We need the underside of a small classroom robot that runs on two Ø60 wheels and slides on its nose. Datum: x left, y back from the axle, z up from the floor; mm.

- Board above: underside z 15, nose 88 wide with arc R58 about y −8, body 62.2 wide behind, to y 22.6. A notch open to its rear edge, x −16 to −8, reaches forward to y 7.5.
- Sliding point at y −46. Ballast there: Ø18.6, round end centred at z 11.
- Sensors 7×4 look down at ±14° on the arc and on both flanks at y −40.2, 3.5 to 7.5 in from the edge.
- From below: screws Ø2.2 at (±31, −39.5), (±24, 18.4); a driver at (±17.5, −51). Locating holes at (±13, −44.5): Ø2.2 in the board, 1.6 thick, and Ø2.25 in the chassis on top of it.
- Phone 62.1×12.3, corners R10.5, its back curving in all round (1.4 at 4.9 from the back's face, 3.5 at 2.9), leaning forward 15°; its foot's plane passes y 23.6, z 12.9. It brings 30 N down, 23 N back.
- Its plug, 26×5.6, is pushed up by hand at y 31 and hangs to z 8. Lead Ø1.8 at (−12, 13.5).
- A backward rock must end before 19°.

Quantity: 300 yearly.

The cover is an ABS moulding, 3 mm high with a 2 mm floor, that pulls straight up and down. The sliding point is a dome of 11 mm radius in the same piece, with a 1.6 mm wall. Its inside follows the ballast's round end with 0.1 mm for glue.

The phone stands on two sloped ledges at x ±18. Directly below them run two keels, 6 mm off the floor. They take the 30 N when the robot rocks back, end the rock at 11°, and keep the hanging plug off the floor. The plug passes through an opening of 29 × 19.6 mm between them.

A lip 48 mm wide and 4.5 high stops the foot. Spread over it, 23 N at mid height gives about 4.5 MPa at the root. Flared guides stand 59.6 mm apart, less than the phone's width, so they centre it by its round corners.

Notches open below the sensors. Screw heads lie sunk in bosses, two pins locate the board and the chassis, and a small fork grips the lead.

The model, in CadQuery:

```python
"""Lower cover."""

import math
import cadquery as cq

COVER_Z = 12
BOARD_Z = 15
NOSE_Y, NOSE_R, WING_X, WING_Y, BODY_X, TAIL_Y = -66, 58, 44, -33.5, 31.1, 37
NOSE_CENTRE = NOSE_Y + NOSE_R
DRAFT = 1
SHUT_DRAFT = 3.5
INSIDE_R = 0.6
SENSOR_ANGLES = (-31.5, -14, 14, 31.5)
GROUND_FLANK_Y, GROUND_NOTCH = -40.2, (8.2, 8.4)
LEAN, REST_Y, REST_Z = 15, 10.5, 61.7
HOUSE_Y = -45
RIB_T = 1.2
CASE_SCREWS = [(-31, -39.5), (31, -39.5), (-24, 18.4), (24, 18.4)]
CASE_PINS, PIN_D, PIN_H = [(-13, -44.5), (13, -44.5)], 2, 4
HOOD_SCREWS = [(-17.5, -51), (17.5, -51)]
ACCESS_D = 5.8  # a driver reaches the hood's screws from below, through cover and board
CLEAR_D = 2.4
BOSS_D = 4.6
HEAD_ROOM_D, HEAD_BOSS_D, HEAD_Z = 4.6, 7.4, COVER_Z + 1.8  # the heads lie sunk in the cover
COVER_WALL, SKID_Y, SKID_R, SKID_WALL, TAIL_CORNER = 2, -46, 11, 1.6, 6
LIP_X, LIP_T, LIP_H, LEDGE_X = 24, 1.2, 4.5, 18
GUIDE_Y, GUIDE_L, GUIDE_T, GUIDE_H, GUIDE_FLARE = 27.5, 7, 1.3, 6, (0.7, 1.2)  # they centre the phone by its lower corners
BAY_X, BAY_FRONT, BAY_BACK = 14.5, 15.5, 35.1  # the dock plug hangs free in this opening, and goes in and out from below
KEEL_FROM, KEEL_Y, KEEL_Z, KEEL_R, KEEL_T = 12, 32.6, 6, 4, 3  # two ramped runners guard it and end a backward rock
PHONE_H = 115.5
PHONE_TOP = 65
PHONE_FOOT = PHONE_TOP - PHONE_H
DOCK_LEAD_D = 1.8
DOCK_FORK = (-12, 13.5)
GRIP_SQUEEZE = 0.2
FORK_W = 6
FORK_H = 4.5


def tan(degrees):
    return math.tan(math.radians(degrees))


def on_nose(angle, z):
    """A place on the nose's arc whose -y looks outward."""
    return cq.Location((0, NOSE_CENTRE, z), (0, 0, 1), angle) * cq.Location((0, -NOSE_R, 0))


def on_flank(side, z):
    """A place on a wing's flank whose -y looks outward."""
    return cq.Location((side * WING_X, GROUND_FLANK_Y, z), (0, 0, 1), side * 90)


def ground_places(z):
    return [on_flank(-1, z), on_nose(SENSOR_ANGLES[1], z), on_nose(SENSOR_ANGLES[2], z), on_flank(1, z)]


def drafted_block(width, depth, height, angle=SHUT_DRAFT):
    """A block on z = 0 that has this width and depth at its top."""
    more = 2 * height * tan(angle)
    return cq.Workplane("XY").rect(width + more, depth + more).extrude(height, taper=angle)


def cones(places, z, bottom_r, top_r, height):
    """Upright cones that stand at this z."""
    cone = cq.Solid.makeCone(bottom_r, top_r, height)
    return cq.Workplane("XY", origin=(0, 0, z)).pushPoints(places).eachpoint(lambda loc: cone.moved(loc), True)


def lead_fork(d):
    """A post on z = 0 with a flared slot from above, which grips a lead that runs along y."""
    r = (d - GRIP_SQUEEZE) / 2
    slot = (
        cq.Workplane("XZ")
        .polyline([(r - 0.03, 0), (r + 0.03, FORK_H - 1), (r + 0.6, FORK_H), (-r - 0.6, FORK_H), (-r - 0.03, FORK_H - 1), (0.03 - r, 0)])
        .close()
        .extrude(RIB_T, both=True)
    )
    return drafted_block(FORK_W, RIB_T, FORK_H, DRAFT).cut(slot)


def cover_block(depth, inset=0, angle=0):
    """The cover's plan, taken down from the board by this depth; the draft narrows it downward."""
    nose = cq.Workplane("XY", origin=(0, NOSE_CENTRE, BOARD_Z)).circle(NOSE_R - inset).extrude(-depth, taper=angle)
    wings = (
        cq.Workplane("XY", origin=(0, WING_Y - inset - NOSE_R / 2, BOARD_Z))
        .rect(2 * (WING_X - inset), NOSE_R)
        .extrude(-depth, taper=angle)
    )
    length = TAIL_Y - HOUSE_Y
    tail_plan = cq.Sketch().rect(2 * (BODY_X - inset), length).vertices(">Y").fillet(TAIL_CORNER - inset)
    tail = (
        cq.Workplane("XY", origin=(0, TAIL_Y - inset - length / 2, BOARD_Z))
        .placeSketch(tail_plan)
        .extrude(-depth, taper=angle)
    )
    block = nose.intersect(wings).union(tail)
    notch = drafted_block(GROUND_NOTCH[0] + 2 * inset, 2 * (GROUND_NOTCH[1] + inset), depth, angle).val()
    for place in ground_places(BOARD_Z - depth):  # the ground sensors look down through these
        block = block.cut(cq.Workplane(obj=notch.moved(place)))
    return block


def skid(inset):
    r = SKID_R - inset
    top = COVER_Z + (COVER_WALL if inset else 0)
    middle = (r * math.sin(math.radians(45)), SKID_R - r * math.cos(math.radians(45)))
    return (
        cq.Workplane("XZ", origin=(0, SKID_Y, 0))
        .moveTo(0, inset)
        .lineTo(0, top)
        .lineTo(r + 0.05, top)
        .lineTo(r, SKID_R)
        .threePointArc(middle, (0, inset))
        .close()
        .revolve(360, (0, 0), (0, 1))
    )


def cover_room():
    room = cover_block(BOARD_Z - COVER_Z - COVER_WALL, COVER_WALL)
    return room.faces("<Z").edges().fillet(INSIDE_R).union(skid(SKID_WALL))


def plug_bay():
    plan = cq.Sketch().rect(2 * BAY_X, BAY_BACK - BAY_FRONT).vertices().fillet(1)
    return (
        cq.Workplane("XY", origin=(0, (BAY_FRONT + BAY_BACK) / 2, BOARD_Z))
        .placeSketch(plan)
        .extrude(COVER_Z - BOARD_Z, taper=-SHUT_DRAFT)
    )


def keel():
    """A runner under the tail. It meets the floor at 11 degrees of rock, while the centre of mass is still ahead of the axle."""
    top, centre = COVER_Z + COVER_WALL - 0.2, KEEL_Z + KEEL_R
    slope = math.degrees(math.atan2(COVER_Z - KEEL_Z, KEEL_Y - KEEL_FROM))

    def on_heel(angle):
        a = math.radians(angle)
        return KEEL_Y + KEEL_R * math.cos(a), centre + KEEL_R * math.sin(a)

    start, middle, end = on_heel(-90 - slope), on_heel(-46 - slope / 2), on_heel(-2)
    runner = (
        cq.Workplane("YZ")
        .moveTo(*start)
        .threePointArc(middle, end)
        .lineTo(end[0] + (top - end[1]) / tan(88), top)
        .lineTo(start[0] - (top - start[1]) / tan(slope), top)
        .close()
        .extrude(KEEL_T, both=True)
    )
    half, foot = KEEL_T / 2, KEEL_T / 2 - top * tan(DRAFT)
    flanks = (
        cq.Workplane("XZ")
        .polyline([(-foot, 0), (foot, 0), (half, top), (-half, top)])
        .close()
        .extrude(TAIL_Y, both=True)
    )
    return (
        runner.intersect(flanks)
        .edges()
        .filter(lambda e: abs(e.Center().x) > 1 and e.Center().z < top - 0.1)
        .fillet(1.1)
    )


def phone_guide():
    """It stands on the rim, at the left."""
    outer, inner, top = BODY_X, BODY_X - GUIDE_T, BOARD_Z + GUIDE_H
    guide = (
        cq.Workplane("XZ")
        .polyline([(inner - 0.1, BOARD_Z), (outer, BOARD_Z), (outer - 0.1, top), (inner + GUIDE_FLARE[0], top), (inner, top - GUIDE_FLARE[1])])
        .close()
        .extrude(TAIL_Y, both=True)
    )
    low, high = GUIDE_L / 2, GUIDE_L / 2 - GUIDE_H * tan(SHUT_DRAFT)
    outline = (
        cq.Workplane("YZ", origin=(0, GUIDE_Y, BOARD_Z))
        .polyline([(-low, 0), (low, 0), (high, GUIDE_H), (-high, GUIDE_H)])
        .close()
        .extrude(WING_X)
        .edges("|X and >Z")
        .fillet(1)
    )
    return guide.intersect(outline)


floor = COVER_Z + COVER_WALL
cover = cover_block(BOARD_Z - COVER_Z, angle=2 * DRAFT).union(skid(0))
for x in (-LEDGE_X, LEDGE_X):
    cover = cover.union(keel().translate((x, 0, 0)))
cover = cover.cut(cover_room()).cut(plug_bay())

# lip behind the phone's foot
lip = drafted_block(2 * LIP_X, LIP_T - 2 * LIP_H * tan(DRAFT), LIP_H, DRAFT)
cover = cover.union(lip.translate((0, TAIL_Y - LIP_T / 2, BOARD_Z)))

foot_y = REST_Y - PHONE_FOOT * math.sin(math.radians(LEAN))
foot_z = REST_Z + PHONE_FOOT * math.cos(math.radians(LEAN))
toe, heel = foot_y + (floor - foot_z) / tan(LEAN), TAIL_Y - LIP_T / 2
for x in (-LEDGE_X, LEDGE_X):  # the phone stands on these
    ledge = (
        cq.Workplane("YZ", origin=(x, 0, 0))
        .polyline([(toe, floor), (heel, floor), (heel, floor + (heel - toe) * tan(LEAN))])
        .close()
        .extrude(RIB_T / 2, both=True)
    )
    cover = cover.union(ledge)

for places, d in ((CASE_SCREWS, HEAD_BOSS_D), (CASE_PINS, BOSS_D)):
    cover = cover.union(cones(places, floor, d / 2 + 0.1, d / 2, BOARD_Z - floor))
pin = cq.Workplane(obj=cq.Solid.makeCone(PIN_D / 2, PIN_D / 2 - 0.04, PIN_H)).faces(">Z").edges().chamfer(0.3)
for x, y in CASE_PINS:
    cover = cover.union(pin.translate((x, y, BOARD_Z)))

guide = phone_guide()
cover = cover.union(guide).union(guide.mirror("YZ"))
cover = cover.union(lead_fork(DOCK_LEAD_D).translate((*DOCK_FORK, floor)))

cover = cover.cut(
    cq.Workplane("XY", origin=(0, 0, COVER_Z)).pushPoints(CASE_SCREWS).circle(CLEAR_D / 2).extrude(BOARD_Z - COVER_Z)
)
cover = cover.cut(cones(CASE_SCREWS, COVER_Z, HEAD_ROOM_D / 2 + 0.05, HEAD_ROOM_D / 2, HEAD_Z - COVER_Z))
cover = cover.cut(cones(HOOD_SCREWS, COVER_Z, ACCESS_D / 2, ACCESS_D / 2 + 0.05, BOARD_Z - COVER_Z))

result = cover
```
